- The only part of a gripper's frame that may touch the finished top of a battery module.
- Datum: the underside of the steel foot that carries it (z = 0), with y measured outward from the gripper's centre.
- Foot: 230 mm long, from y = 40 to y = 92, with 5.5 mm holes at x = ±70, y = 60. M5 cap screws come from below; their heads are 8.5 mm across and 5 mm high.
- The module's top must come to rest at z = -20, because sensors are set to that height. From there their plungers can go in only 2.5 mm more.
- Load: 120 N steady, knocks of 400 N.
- No metal may reach the module, even when the pad is worn.
- 5 to 40 °C, dry; two on each gripper, 120 a year.

The module must meet something soft that still holds a height for the sensors. TPU does both. Over 210 x 50 mm a 400 N knock is only 0.04 MPa, so the pad barely squashes.

It is a plain block, sawn from bar 20 mm thick, which sets the resting height. It runs from y = 47 to y = 97, 5 mm past the foot's outer face, so the pad meets an obstacle before the steel edge does. Its 210 mm length spreads the contact and keeps the tool level on the module.

The screws are the metal nearest the module. I counterbore their holes 10 mm deep from below and 10 mm across. The 5 mm heads then lie 5 mm under the surface. The wear allowance is less than that: as the pad thins, the module presses the sensors further in, and their plungers bottom after 2.5 mm. So the pad must be changed at 2 mm of wear, when it is 18 mm thick and the heads are still 3 mm under the surface. The other 10 mm of TPU is clamped between the heads and the foot. At 120 a year, sawing and drilling need no mould.

The part in CadQuery (millimetres):

```python
"""Bumper pad. Here z = 0 is its underside, which meets the module; the foot's underside is at z = 20."""

import cadquery as cq

CLEAR = {4: 4.5, 5: 5.5, 6: 6.6, 8: 9, 10: 11, 12: 13.5, 16: 17.5, 20: 24}
COUNTERBORE = {5: 10, 6: 11, 10: 18}
BUMPER, BUMPER_Y, BUMPER_SCREW, BUMPER_SINK = (210, 50, 20), 72, (70, 60), 10
UNDERSIDE = cq.Plane(origin=(0, 0, 0), xDir=(1, 0, 0), normal=(0, 0, -1))
ON_FLOOR = (True, True, False)


def both_ways(angles):
    return [way * a for a in angles for way in (1, -1)]


def counterbored(body, size, depth, places):
    """Clearance holes with room for a cap screw's head."""
    return (
        body.copyWorkplane(cq.Workplane(UNDERSIDE))
        .pushPoints([(x, -y) for x, y in places])
        .cboreHole(CLEAR[size], COUNTERBORE[size], depth)
    )


BUMPER_SCREWS = [(x, BUMPER_SCREW[1]) for x in both_ways(BUMPER_SCREW[:1])]

part = cq.Workplane("XY", origin=(0, BUMPER_Y, 0)).box(*BUMPER, centered=ON_FLOOR)
part = counterbored(part, 5, BUMPER_SINK, BUMPER_SCREWS)

result = part
```
